The outer link of a robot arm swings about the elbow and carries a lifting, turning shaft 300 mm away. Datum: elbow axis, underside z = 0. The elbow drive fits from below: 88 mm spigot, eight M5 on 102 mm, its 60 mm motor standing up inside. On the shaft's axis a bearing (56 mm body, 72 mm flange, six M4 on 64 mm) seats at z = 15, and a plate (82 mm spigot, four M4 on 90 mm) at z = 86; they must be coaxial. Two motors stand on four M5 posts each, 44 x 80 mm apart, about x = 84 and 203. The second, 56 mm across, reaches down to z = 8. Belts run from both to the shaft. Two M8 stop screws hang at radius 72, 14.4° either side of the shaft's line. A 2.5 mm cover fits over the top, held by four M4 screws through its sides at x = 30 and 250, z = 38. Shaft thrust 300 N. Dry hall, 24 a year.

Motors and belts lie inside, so the link is a deep tray. Milled from solid, most of the block would become chips. At 24 a year a sand casting in A356 pays for its pattern, with 1.5° of draft in the pockets.

The floor is 17 mm thick and takes the threads for posts, bearing and stops. Under the second motor a 62 mm pocket goes down to 6 mm and leaves 2 mm below the motor. A horseshoe tower, about 10 mm thick, rises to z = 86 and opens toward the elbow, so the belts can pass. Its 82 mm register is bored in one clamping with the 56 mm seat, which makes them coaxial.

The lip for the cover stays as cast, with 1.5 mm of play. The thrust bends the section at the elbow bore with 300 x 0.3 = 90 N m, roughly 15 MPa. The link is painted after milling, with its bores, seats, joint faces and threads masked: a coat of 0.05 mm would narrow each bore by 0.1 mm, and the drive, bearing and plate would no longer go in.

CAD program (CadQuery, mm):

```python
"""Outer link."""

import math
import cadquery as cq

SIDES = (-1, 1)
PITCH_M4 = 0.7  # ISO metric coarse
CLEAR_M5 = 5.5  # ISO 273 medium


def polar(r, angle, x=0):
    return (x + r * math.cos(math.radians(angle)), r * math.sin(math.radians(angle)))


def circle_of(d, count, start=0, x=0):
    """Places on a bolt circle."""
    return [polar(d / 2, start + 360 * k / count, x) for k in range(count)]


def corners(dx, dy, x=0):
    """Places at the corners of a rectangle."""
    return [(x + i * dx / 2, j * dy / 2) for i, j in ((-1, -1), (1, -1), (1, 1), (-1, 1))]


OUTER_LONG = 300
ELBOW_RANGE = 150
OVERRUN = 2
DRAFT = 1.5
STOP_R, STOP_SCREW, STOP_HEAD, STOP_BUFFER = 72, 8, 13, 21
COLLAR_PCD = 102
SPIGOT = 88


def buffer_places(limit):
    """Where a joint's two buffers stand, so that the striker meets them just past the axis' range."""
    angle = 180 - limit - OVERRUN - 2 * math.degrees(math.asin((STOP_HEAD + STOP_BUFFER) / 4 / STOP_R))
    return [polar(STOP_R, s * angle) for s in SIDES]


def belt_centres(small, large, teeth):
    """Centre distance of a belt of 3 mm pitch on two pulleys."""
    run = (teeth - (small + large) / 2) * 3
    return (run + math.sqrt(run ** 2 - 8 * ((large - small) * 1.5 / math.pi) ** 2)) / 4


REAR_R, NOSE_X, NOSE_HALF, NOSE_R = 69, 334, 36, 24
RIM, LIP_TOP, TRAY_FLOOR, TRAY_WALL = 32, 44, 17, 10
LIP_PLAY = 1.5
SPOT = TRAY_FLOOR - 2
TOWER_TOP = 86
TOWER_IN = 39.5
TOWER_OUT = 50
TOWER_FROM = 280
TOWER_PCD = 90
REGISTER = 82
REGISTER_DEEP = 3
TOWER_SCREWS = [polar(TOWER_PCD / 2, a, OUTER_LONG) for a in (-90, -35, 35, 90)]
NUT_SEAT = 56
NUT_FLANGE = 72
NUT_PCD = 64
ROLL_DRIVE, LIFT_DRIVE = (60, 72, 210), (40, 60, 115)
ROLL_X, LIFT_X = OUTER_LONG - belt_centres(*ROLL_DRIVE), OUTER_LONG - belt_centres(*LIFT_DRIVE)
POSTS = (44, 80)
FLAT_MOTOR = 56
COVER_WALL = 2.5
COVER_DRAFT = 3
COVER_SCREWS = (30, 250)
COVER_SCREW_Z = 38

# direction of the side walls' outward normal in plan
WALL_ANGLE = math.atan2(NOSE_HALF, NOSE_X) + math.acos((REAR_R - NOSE_R) / math.hypot(NOSE_X, NOSE_HALF))


def cover_wall(x, side):
    """A point at the height of the cover's screws on its side wall, and the wall's outward normal."""
    tilt = math.radians(COVER_DRAFT)
    across = REAR_R - (COVER_SCREW_Z - RIM) * math.tan(tilt)
    normal = cq.Vector(
        math.cos(WALL_ANGLE) * math.cos(tilt), side * math.sin(WALL_ANGLE) * math.cos(tilt), math.sin(tilt)
    )
    return cq.Vector(x, side * (across - x * math.cos(WALL_ANGLE)) / math.sin(WALL_ANGLE), COVER_SCREW_Z), normal


COVER_FIXINGS = [cover_wall(x, s) for x in COVER_SCREWS for s in SIDES]
MOTOR_POSTS = corners(*POSTS, ROLL_X) + corners(*POSTS, LIFT_X)
ELBOW_STOPS = buffer_places(ELBOW_RANGE)
COLLAR_SCREWS = circle_of(COLLAR_PCD, 8, 22.5)
NUT_SCREWS = circle_of(NUT_PCD, 6, 30, OUTER_LONG)


def rod(d, z0, z1, at=((0, 0),)):
    return cq.Workplane("XY", origin=(0, 0, z0)).pushPoints(list(at)).circle(d / 2).extrude(z1 - z0)


def lean(rise, angle=DRAFT):
    return abs(rise) * math.tan(math.radians(angle))


def room(mouth, depth, r):
    """A drafted pocket from its mouth down to its rounded floor."""
    return mouth.extrude(-depth, taper=DRAFT).faces("<Z").edges().fillet(r)


def arm_plan(z, inset):
    """Outline of the outer link and its cover: round at the elbow, blunt at the nose."""
    rear, nose = REAR_R - inset, NOSE_R - inset
    angle = math.degrees(WALL_ANGLE)
    a = polar(rear, angle)
    b, c, d = [(x, y + NOSE_HALF) for x, y in (polar(nose, t, NOSE_X) for t in (angle, angle / 2, 0))]
    ma, mb, mc, md = [(x, -y) for x, y in (a, b, c, d)]
    return (
        cq.Workplane("XY", origin=(0, 0, z))
        .moveTo(*a)
        .threePointArc((-rear, 0), ma)
        .lineTo(*mb)
        .threePointArc(mc, md)
        .lineTo(*d)
        .threePointArc(c, b)
        .close()
        .val()
    )


def outer_link_casting():
    """As cast."""
    seat = (COVER_WALL + LIP_PLAY) / math.cos(math.radians(COVER_DRAFT))
    body = cq.Solid.makeLoft([arm_plan(0, -lean(RIM, 1)), arm_plan(RIM, 0)], True)
    lip = cq.Solid.makeLoft(
        [arm_plan(RIM, seat), arm_plan(LIP_TOP, seat + lean(LIP_TOP - RIM, COVER_DRAFT))], True
    )

    tower_r = TOWER_OUT + lean(TOWER_TOP - LIP_TOP)
    tower_y = math.sqrt(tower_r ** 2 - (OUTER_LONG - TOWER_FROM) ** 2)
    horseshoe = (
        cq.Workplane("XY", origin=(0, 0, LIP_TOP))
        .moveTo(TOWER_FROM, -tower_y)
        .threePointArc((OUTER_LONG + tower_r, 0), (TOWER_FROM, tower_y))
        .close()
        .extrude(TOWER_TOP - LIP_TOP, taper=DRAFT)
    )

    tray = (
        cq.Sketch()
        .face(arm_plan(0, TRAY_WALL))
        .push([(TOWER_FROM - 8 + 100, 0)])
        .rect(200, 200, mode="s")
        .reset()
        .vertices(">X")
        .fillet(6)
    )
    belt_way = 2 * (TOWER_IN + lean(4))

    return (
        cq.Workplane(obj=body)
        .union(cq.Workplane(obj=lip))
        .union(horseshoe)
        .edges()
        .filter(
            lambda e: e.geomType() == "CIRCLE"
            and abs(e.Center().z - LIP_TOP) < 0.01
            and abs(e.radius() - TOWER_OUT) < 2
        )
        .fillet(2)
        .cut(room(cq.Workplane("XY", origin=(0, 0, LIP_TOP)).placeSketch(tray), LIP_TOP - TRAY_FLOOR, 3))
        .cut(
            room(
                cq.Workplane("XY", origin=(OUTER_LONG - 30, 0, TOWER_TOP + 4)).slot2D(60 + belt_way, belt_way),
                TOWER_TOP + 4 - TRAY_FLOOR,
                2,
            )
        )
        # the lift motor is sunk in here
        .cut(room(cq.Workplane("XY", origin=(LIFT_X, 0, TRAY_FLOOR)).circle((FLAT_MOTOR + 6) / 2), TRAY_FLOOR - 6, 2))
    )


link = (
    outer_link_casting()
    .cut(rod(SPIGOT, 0, TRAY_FLOOR))
    .edges(cq.selectors.NearestToPointSelector((0, 0, 0)))
    .chamfer(0.5)
    .cut(rod(NUT_SEAT, 0, TRAY_FLOOR, [(OUTER_LONG, 0)]))
    .cut(rod(NUT_FLANGE + 1, SPOT, TRAY_FLOOR + 3, [(OUTER_LONG, 0)]))
    .cut(rod(REGISTER, TOWER_TOP - REGISTER_DEEP, TOWER_TOP, [(OUTER_LONG, 0)]))
)

# holes through the floor, and their flat seats
link = (
    link.cut(rod(CLEAR_M5, -0.5, TRAY_FLOOR, COLLAR_SCREWS))
    .cut(rod(4, -0.5, TRAY_FLOOR, NUT_SCREWS))
    .cut(rod(STOP_SCREW, -0.5, TRAY_FLOOR, ELBOW_STOPS))
    .cut(rod(10, SPOT, TRAY_FLOOR + 0.5, COLLAR_SCREWS))
    .cut(rod(5, -0.5, TRAY_FLOOR, MOTOR_POSTS))
    .cut(rod(12, SPOT, TRAY_FLOOR + 0.5, MOTOR_POSTS))
)

# blind M4 threads in the tower
pilot = 4 - PITCH_M4
deep = 10 + 2 * PITCH_M4
thread = (
    cq.Workplane("XZ")
    .polyline([(0, 0.5), (2, 0.5), (2, -10), (pilot / 2, -10), (pilot / 2, -deep), (0, -deep - 0.3 * pilot)])
    .close()
    .revolve(360, (0, 0, 0), (0, 1, 0))
)
for x, y in TOWER_SCREWS:
    link = link.cut(thread.translate((x, y, TOWER_TOP)))

# M4 threads for the cover, square to the lip
for p, n in COVER_FIXINGS:
    start = p - n * (COVER_WALL + LIP_PLAY - 0.5)
    link = link.cut(cq.Workplane(obj=cq.Solid.makeCylinder(2, 8.5, start, n * -1)))

result = link
```
